Six AWG32 leads with soft silicone insulation, about 2 mm thick as a bundle, run from a motor in an artificial thumb to a board in the palm. They cross two moving joints in a slack loop. I need something that holds them at the thumb's end of that loop, so the bending never reaches the motor's solder joints. It sits on a flat anodised aluminium face, 23 mm along the thumb from its bending axis and 3 mm to one side of the middle; the leads should run along the thumb, about 2 mm above that face. A rubber boot covers the place and brushes past it. The leads are laid in after the holder is in place, and a repairer must be able to lift them out again. The pull on them is only their own springiness. One per hand, 400 a year.

Soft insulation wants a holder with no sharp edge, and the leads have to go in from the side. That makes it an open ring, sintered in PA12: slightly springy, and at 400 a year not worth a mould.

The bore is 2.2 mm, so it holds the bundle lightly, with its centre 2.1 mm above the face. The gap at the top is 1.4 mm. Leads pass through it one or two at a time, but the whole bundle cannot jump out. The wall is 1 mm and the clip is 3 mm long.

Below the ring the sides run straight down to a flat foot of 4.2 × 3 mm, which is bonded to the face. A screw would need more room than the clip itself, and the pull is too small to ask for one. The rounded outside lets the boot slide over it. Left square, though, the ends of the bore, the lips of the gap and the outer rims of both end faces would chafe the leads and the boot. All of these are therefore rounded to a radius of 0.3 mm, which the 1 mm wall has room for; only the foot's edges stay square.

The part in build123d (millimetres):

```python
"""Spine clip. The origin is the middle of its foot, on the thumb's flat face; x runs along the thumb, z out of the face."""

import math
from build123d import *

CLIP_W, CLIP_L, CLIP_EYE, CLIP_BORE, CLIP_THROAT, CLIP_ROUND = 4.2, 3, 2.1, 2.2, 1.4, 0.3


def polar(r, degrees):
    return r * math.cos(math.radians(degrees)), r * math.sin(math.radians(degrees))


def belt(*wheels):
    """The face inside a belt laid anticlockwise round wheels (x, y, radius): 0 is a corner, a negative radius a hollow."""
    pairs = list(zip(wheels, wheels[1:] + wheels[:1]))
    ways = [math.degrees(math.atan2(b[1] - a[1], b[0] - a[0]) - math.acos((a[2] - b[2]) / math.dist(a[:2], b[:2]))) for a, b in pairs]
    on = lambda wheel, way: Vector(*wheel[:2]) + Vector(*polar(wheel[2], way))
    edges = []
    for (a, b), before, way in zip(pairs, ways[-1:] + ways, ways):
        wrap = (way - before) % 360 if a[2] > 0 else -((before - way) % 360)
        if a[2]:
            edges.append(Edge.make_three_point_arc(on(a, before), on(a, before + wrap / 2), on(a, way)))
        edges.append(Edge.make_line(on(a, way), on(b, way)))
    return Face(Wire(edges))


ACROSS = Rot(-90, 0, 0)
saddle = 0.0

half, foot = CLIP_W / 2, -0.4 * bool(saddle)
with BuildPart() as piece:
    with BuildSketch(Plane.YZ):
        add(belt((-half, foot, 0), (half, foot, 0), (0, CLIP_EYE, half)))
        with Locations((0, CLIP_EYE)):
            Circle(CLIP_BORE / 2, mode=Mode.SUBTRACT)
            Rectangle(CLIP_THROAT, CLIP_W, align=(Align.CENTER, Align.MIN), mode=Mode.SUBTRACT)
    extrude(amount=CLIP_L / 2, both=True)
    lips = piece.edges().filter_by(Axis.X).sort_by(Axis.Z)[-4:]  # of the gap, inside and out
    rims = [e for f in piece.faces().filter_by(Axis.X) for e in f.edges().sort_by(Axis.Z)[1:]]  # of both ends, all but the foot's edge
    fillet([*lips, *rims], CLIP_ROUND)  # spares the leads and the boot
    if saddle:
        with Locations(Pos(0, 0, -saddle) * ACROSS):
            Cylinder(saddle, 2 * CLIP_W, mode=Mode.SUBTRACT)

result = piece.part
```
